A wall printing robot's wheeled frame needs a removable cover over its steering gear, 60 a year, for indoor use with up to 5 kg of hand tools laid on it. Measured from the outer face of the front rail (x) and the frame's centreline (y), it rests on that rail (x 0 to 30), on a cross bar (x 311 to 331) and on side rails whose inner faces are at y ±140, with M5 threads at x 17 and 321, y ±65. It must clear a clamp foot (x 195 to 239, beyond y -140), a bracket foot (from x 245, beyond y -132), a 25 mm rubber buffer at x 199, y 157 that bulges when struck, and a mast at x 365.

The cover lies flat on its supports and gets scraped by tools and shoes, so I choose 2 mm stainless 304 with no paint to scratch. It is cut by laser from brushed sheet.

The sheet runs from x 0 to 337 and to y ±148, so it laps the side rails by 8 mm, on the near side only as far as the clamp foot. Taken as held on all edges, 5 kg in the middle bends it about 0.0116 × 49 × 280²/141,000 = 0.3 mm. The 118 mm of free edge adds a little, but it needs no folded edge.

On the near side the outline steps in twice. It goes to y -139 beside the clamp foot and to y -131 along the bracket foot, which leaves 1 mm at each.

The buffer gets a round bite of 32 mm diameter in the far edge, 3.5 mm clear all round for its bulge. Four 5.5 mm holes take the M5 screws.

The part in CadQuery (millimetres):

```python
"""Front deck. The front rail's outer face, x 0 in the brief, is at x = -405 here; y is the same, and the sheet's underside is at z = 0."""

import cadquery as cq

CLEAR = {3: 3.4, 4: 4.5, 5: 5.5, 6: 6.6, 8: 9}
BASE_X, BASE_Y = (-405, 300), 170
RAIL_T, DECK_T = 30, 2
INNER_Y = BASE_Y - RAIL_T
END_X = (-388, 283)
BAR_X = (-84, 96)
DECK_SCREW_Y = (-65, 65)
FRONT_DECK_END = -68
FRONT_DECK_Y = 148
DECK_WAIST = 131
BUFFER_AT = (-206, 157)
BUFFER_ROOM = 32
GUSSET = 160
CLAMP_OUT = 186

clamp, toe = -CLAMP_OUT - 26, -GUSSET - 2
inner_corners = (
    cq.selectors.NearestToPointSelector((clamp, 1 - INNER_Y, DECK_T / 2))
    + cq.selectors.NearestToPointSelector((toe, -DECK_WAIST, DECK_T / 2))
)
outer_corners = cq.selectors.StringSyntaxSelector("|Z") - inner_corners

deck = (
    cq.Workplane("XY")
    .polyline([
        (BASE_X[0], -FRONT_DECK_Y),
        (clamp, -FRONT_DECK_Y),
        (clamp, 1 - INNER_Y),
        (toe, 1 - INNER_Y),
        (toe, -DECK_WAIST),
        (FRONT_DECK_END, -DECK_WAIST),
        (FRONT_DECK_END, FRONT_DECK_Y),
        (BASE_X[0], FRONT_DECK_Y),
    ])
    .close()
    .extrude(DECK_T)
    .edges(outer_corners).fillet(2)
    .edges(inner_corners).fillet(1)
)

screws = (
    cq.Workplane("XY")
    .pushPoints([(x, y) for x in (END_X[0], BAR_X[0]) for y in DECK_SCREW_Y])
    .circle(CLEAR[5] / 2)
    .extrude(DECK_T)
)
buffer = cq.Workplane("XY").center(*BUFFER_AT).circle(BUFFER_ROOM / 2).extrude(DECK_T)

result = deck.cut(screws).cut(buffer)
```
